The control panel of a pallet wrapper has a display behind a cut-out. Something clear must close that cut-out against dust and splashes (IP54).

- The coloured front plate has a window of 46 x 64 mm with 4 mm corners. The part goes behind it.
- The housing under the front plate has a larger opening, 53 x 71 mm with 7.5 mm corners.
- The display's glass lies 3 mm behind the front plate's back, and must not be touched.
- The display must be readable from 1 m away, and the window is wiped with a damp cloth.
- One for each machine, 500 a year.

Clear acrylic, 2 mm thick, is stiff enough over a 46 mm span, and the laser leaves a clean edge that needs no further work. At 500 a year a mould would not pay.

The pane measures 52 x 70 mm with 7 mm corners. It laps the window by 3 mm all round, which gives a closed ring for double-sided tape against the front plate. That ring is the seal, so there are no holes or screws. The pane still drops into the housing's opening with 0.5 mm to spare on every side.

With 0.2 mm of tape, the pane takes 2.2 of the 3 mm in front of the display. The 0.8 mm left keeps a pressing finger's force off the glass.

CAD program (CadQuery, mm):

```python
"""Display pane."""

import cadquery as cq

DISPLAY_AT = (-128, 0)
DISPLAY_WINDOW = (46, 64)
FASCIA = 2
PANE_LAP = 3


def display_window(depth, beyond=0):
    return (
        cq.Workplane("XY")
        .center(*DISPLAY_AT)
        .rect(DISPLAY_WINDOW[0] + 2 * beyond, DISPLAY_WINDOW[1] + 2 * beyond)
        .extrude(depth)
        .edges("|Z")
        .fillet(4 + beyond)
    )


pane = display_window(FASCIA, PANE_LAP)

result = pane
```
